Design the beam between shoulder and elbow of a desktop robot arm. The axes are parallel, 140 mm apart. Widths are from the arm's mid-plane.

- Shoulder: a drive pulley bears on it at 13 mm right, with an octagonal key 16 mm across flats and 1 mm high, and four M3 screws at 11.5 mm radius that enter by 6 mm. A crank turns beside it from 6.5 mm left. An F686 bearing (13 × 5 mm, flange 15 mm) goes in from the left; its M6 screw and a spacer 8.2 mm in diameter run on through the beam to a second one in the pulley.
- Elbow: M6 screw. The forearm, 14 mm wide and 22 mm deep at the elbow, swings in the middle, 38 to 141° from the beam, with a tail whose pivot is 40 mm behind the elbow; its bearings' inner rings end at 7.1 mm each side. Outside, two plates begin at 15.5 mm and their inner rings at 16.6 mm.
- At home its back presses the tip of a switch lever 35 to 37 mm from the shoulder, 4 to 7.5 mm right. 0.8° further it meets a stop 18 to 31 mm from the shoulder, 8.7 to 12.5 mm right.
- A circuit board is tied to its left side by two cable ties, 64 and 90 mm from the shoulder.
- Worst load: 1.8 N m at the shoulder with the elbow blocked.
- 200 a year, no moulds.

The elbow has to reach round the forearm while the shoulder is squeezed between pulley and crank. So the beam is 18.5 mm wide at the shoulder and spreads into a fork 30 mm wide, with a 15 mm gap. It tapers from 24 to 16 mm deep, as the bending moment falls toward the elbow.

It is printed in PLA on its back, layers along the beam. Windows lighten it and let the cable ties through. At the first window two walls remain, 7.5 mm together and 21.9 mm deep: 1.32 N m / 600 mm³ = 2.2 MPa at a stall.

The pocket nearest the shoulder is blind, closed by a skin of about 3 mm. The switch lever presses on the 4.5 mm rib between it and the first window. The stop meets the solid right wall, 4 mm thick.

Lands 0.4 mm high inside the fork and 1.6 mm outside touch only the bearings' inner rings. The shoulder's bearing seat lies sideways in the print, so it has a flat-sided roof and is reamed.

The model, in CadQuery:

```python
"""Upper arm. The origin is on the shoulder's axis in the mid-plane; x runs along the back toward the elbow, y to the left.
The back is up here: turn it over to print."""

import math
import cadquery as cq

ARM = 140  # from shoulder to elbow
CLEAR = {2.3: 2.5, 3: 3.4, 4: 4.2, 6: 6.2}
PILOT = 2.5  # M3 screws form their own threads in the prints, two diameters deep
LEAD_IN = 0.4
LAYER = 0.25  # heights that fit are whole layers
BEARING_W = 5
FLANGE_T = {4: 1, 6: 1.1}
SEAT_D, RECESS_D, RECESS = 12.95, 15.2, 1  # reamed seat, 0.05 tight
PROUD = FLANGE_T[6] - RECESS  # an F686 stands so far out of its print
SEAT_DEPTH = BEARING_W - PROUD
LAND_D = {4: 6.8, 6: 8.2}  # raised lands that bear on the inner rings only
GAP = 0.5  # between prints that turn against each other
WHEEL_IN = 13
HUB_SCREW_R, KEY_AF, KEY_H = 11.5, 16, 1  # a tapered octagon centres and keys each pulley
UPPER_LEFT, UPPER_FOOT, UPPER_HEAD, UPPER_HEEL = 5.5, 12, 8, 15  # left face; half depths at the pivots; behind the shoulder
FORK_IN, FORK_OUT, FORK_FROM, FLARE_FROM = 7.5, 15, 114, 95
POCKET_FROM, POCKET_L, POCKET_PITCH, POCKET_Y = 18, 15, 19.5, (-9, 2)
PLATE_OUT = 21.5
SIDES = (-1, 1)  # right, left


def polar(r, angle):
    return r * math.cos(math.radians(angle)), r * math.sin(math.radians(angle))


UPPER_TAPER = math.degrees(math.atan2(UPPER_FOOT - UPPER_HEAD, ARM))
HUB_SCREWS = [polar(HUB_SCREW_R, 45 + 90 * k) for k in range(4)]


def axle(x, y, z, side):
    """A plane whose own z points to that side."""
    return cq.Plane(origin=(x, y, z), xDir=(1, 0, 0), normal=(0, side, 0))


def upper_half(x):
    return UPPER_FOOT + (UPPER_HEAD - UPPER_FOOT) * x / ARM


def corners(at, across, first, last):
    """An octagon's corners from first to last; corner 0 is 22.5 degrees above its x."""
    r = across / 2 / math.cos(math.pi / 8)
    return [(at[0] + polar(r, 22.5 + 45 * k)[0], at[1] + polar(r, 22.5 + 45 * k)[1]) for k in range(first, last + 1)]


def mirrored(points):
    return points + [(x, -y) for x, y in reversed(points)]


def turned(profile, plane):
    """A profile turned about the plane's own z."""
    shape = cq.Workplane("XZ").polyline(profile).close().revolve(360, (0, 0), (0, 1))
    return cq.Workplane(obj=shape.val().moved(plane.location))


def bore(d, depth, plane):
    """A hole with a lead-in."""
    return turned([(0, 0), (d / 2 + LEAD_IN, 0), (d / 2, -LEAD_IN), (d / 2, -depth), (0, -depth)], plane)


def seat(depth, plane):
    """Seat of a flanged bearing, its flange sunk."""
    r = SEAT_D / 2
    ledge = r + 0.3
    return turned([(0, 0), (RECESS_D / 2, 0), (RECESS_D / 2, -RECESS), (ledge, -RECESS), (r, r - ledge - RECESS),
                   (r, -depth), (0, -depth)], plane)


def roof(d):
    """Three sides of an octagon over a lying hole, so that it prints without supports."""
    return [*corners((0, 0), d, 1, 2), polar(d / 2, 135), polar(d / 2, 45)]


def land(d, height, plane):
    r = LAND_D[d] / 2
    return turned([(0, 0), (r + height, 0), (r, height), (0, height)], plane)


end, right, left = ARM + UPPER_HEAD, *POCKET_Y
last = POCKET_FROM + 4 * POCKET_PITCH

# a beam that spreads into the elbow's fork
arm = (
    cq.Workplane("XY")
    .polyline([(-UPPER_HEEL, -WHEEL_IN), (FLARE_FROM, -WHEEL_IN), (ARM - 12, -FORK_OUT), (end, -FORK_OUT), (end, FORK_OUT), (FORK_FROM, FORK_OUT),
               (FLARE_FROM, UPPER_LEFT), (-UPPER_HEEL, UPPER_LEFT)])
    .close()
    .extrude(UPPER_HEEL, both=True)
)
arm = arm.cut(
    cq.Workplane("XY")
    .pushPoints([(POCKET_FROM + k * POCKET_PITCH + POCKET_L / 2, (left + right) / 2) for k in (1, 2, 3)])
    .rect(POCKET_L, left - right)
    .extrude(UPPER_HEEL, both=True)
)
arm = arm.cut(
    cq.Workplane("XY")
    .polyline([(last, right), (FORK_FROM - 5, right), (FORK_FROM - 5, FORK_IN), (last + 11, FORK_IN), (last, left)])
    .close()
    .extrude(UPPER_HEEL, both=True)
)
arm = arm.intersect(
    cq.Workplane("XZ")
    .polyline(mirrored([(end, 3.3), (end - 4.7, upper_half(end - 4.7)), (3.5 - UPPER_HEEL, upper_half(3.5 - UPPER_HEEL)), (-UPPER_HEEL, UPPER_FOOT - 3.5)]))
    .close()
    .extrude(FORK_OUT, both=True)
)
# the fork's root is a wedge, clear of the forearm and its tail
arm = arm.cut(
    cq.Workplane("XZ")
    .polyline(mirrored([(end + 1, 10), (FORK_FROM - 3, 10), (FORK_FROM, 4)]))
    .close()
    .extrude(FORK_IN, both=True)
)
arm = arm.cut(
    cq.Workplane("XY", origin=(POCKET_FROM + POCKET_L / 2, (left + right) / 2, UPPER_FOOT - 4))
    .rect(POCKET_L, left - right)
    .extrude(-2 * UPPER_FOOT)
)

for s in SIDES:
    arm = arm.union(land(6, PLATE_OUT - SEAT_DEPTH - FORK_OUT, axle(ARM, s * FORK_OUT, 0, s)))
    arm = arm.union(land(6, GAP - PROUD, axle(ARM, s * FORK_IN, 0, -s)))
arm = arm.cut(cq.Workplane(axle(ARM, 0, 0, 1)).circle(CLEAR[6] / 2).extrude(PLATE_OUT, both=True))

arm = arm.cut(seat(UPPER_LEFT + WHEEL_IN, axle(0, UPPER_LEFT, 0, 1)))
for d, depth in ((SEAT_D, UPPER_LEFT + WHEEL_IN), (RECESS_D, RECESS)):  # the seat prints lying, under a level roof
    arm = arm.cut(
        cq.Workplane(axle(0, UPPER_LEFT, 0, 1))
        .polyline(roof(d))
        .close()
        .extrude(-depth)
        .rotate((0, 0, 0), (0, 1, 0), UPPER_TAPER)
    )

# the pulley's key has its pocket here, which runs out into the bearing's seat
arm = arm.cut(
    cq.Workplane(axle(0, -WHEEL_IN, 0, 1))
    .polyline(corners((0, 0), KEY_AF + 2 * 0.1, 0, 7))
    .close()
    .extrude(KEY_H + 5 * LAYER, taper=45)
)
for x, z in HUB_SCREWS:
    arm = arm.cut(bore(PILOT, 8, axle(x, -WHEEL_IN, z, -1)))

# its back is level, to lie on the bed
result = arm.rotate((0, 0, 0), (0, 1, 0), -UPPER_TAPER)
```
